A telescopic shaft turns the gripper of a picking robot. Three ground steel tubes, 15.9 mm in diameter, slide through a guide 28 mm from the shaft's axis, and each runs in a bush of your design. 900 a year; no grease, washed daily.

The guide is two steel plates, each 4.76 mm thick, the top of the lower one 26 mm below the top of the upper one. For each tube both have a slot 19 mm wide and 20 mm long, radial to the shaft. The bush must stay free to shift 0.5 mm each way along the slot, because the tubes are never quite in place, but it may not shift across it.

The shaft carries 12.3 N m at most, when its joints are fully tilted. Looseness in turning should be about 0.1°. If the shaft overruns, a block lands on top of the bush. It should go in and out without tools.

Sliding dry on ground steel in wash water calls for a plastic that hardly swells, so the bush is turned from acetal.

The torque puts 12,300/(3 × 28) = 146 N on each bush, sideways. The round body meets the flat slot flanks along a narrow line in each plate, so wear there is to be tested. The play settles the bore: 0.05 mm at a 28 mm radius is 0.10°, so the bore is 15.95 mm.

The body is 19 mm in diameter, to fit across the slots, and 32 mm long, so that it passes both plates and cannot tip. In the longer slots it can still float. A 23 mm flange, 3 mm thick, rests on the upper plate and takes the block in an overrun.

Below that plate a barb stands out 0.35 mm and keeps the bush in. To pass the slot it must close by up to π × 0.7 = 2.2 mm round its girth, so a slit of 2.4 mm runs the full length. Once the tube is in, the bush cannot close and stays put.

The part in build123d (millimetres):

```python
"""Guide bush, drawn upside down: z = 0 is the top face of the upper plate, and z runs down along the tube."""

from collections import namedtuple
from build123d import *

WALL_T = 4.76
LEAD = 0.5  # lead-in chamfers
GRINDING = 0.1  # off the diameter of a tube that slides
OUTER_D = 16
OUTER_GROUND = OUTER_D - GRINDING
Bush = namedtuple("Bush", "bore seat flange_d flange_t grip length relief")
GUIDE_PLAY = 0.05
BUSH_END_PLAY, BUSH_SLIT, BUSH_RELIEF, BARB, BARB_L = 0.2, 2.381, 0.3, 0.35, 2
GUIDE_BUSH = Bush(OUTER_GROUND + GUIDE_PLAY, 19, 23, 3, WALL_T + BUSH_END_PLAY, 32, 1)


def outline(corners, plane=Plane.XY):
    """A polygon; a corner (x, y, radius) is rounded."""
    with BuildSketch(plane) as sketch:
        Polygon(*[corner[:2] for corner in corners], align=None)
        for x, y, *radius in corners:
            if radius and radius[0] > 0:
                fillet(sketch.vertices().sort_by_distance((x, y, 0))[0], radius[0])
    return sketch.sketch


def half_section(points):
    """(radius, z) points, for a revolve about z."""
    return outline(points, Plane.XZ)


def bush_section(size):
    """A flanged plain bearing; the flange lies below z = 0."""
    bore, seat_r, barb, end = size.bore / 2, size.seat / 2, size.seat / 2 + BARB, size.length
    return [(bore, -size.flange_t), (size.flange_d / 2, -size.flange_t), (size.flange_d / 2, 0), (seat_r, 0), (seat_r, size.grip), (barb, size.grip),
            (barb, size.grip + LEAD), (seat_r, size.grip + BARB_L), (seat_r, end - LEAD), (seat_r - LEAD, end),
            (bore + BUSH_RELIEF, end), (bore + BUSH_RELIEF, end - size.relief), (bore, end - size.relief - LEAD)]


size = GUIDE_BUSH

with BuildPart() as part:
    revolve(half_section(bush_section(size)), Axis.Z)
    Box(size.flange_d, BUSH_SLIT, 3 * size.length, align=(Align.MIN, Align.CENTER, Align.CENTER), mode=Mode.SUBTRACT)

result = part.part
```
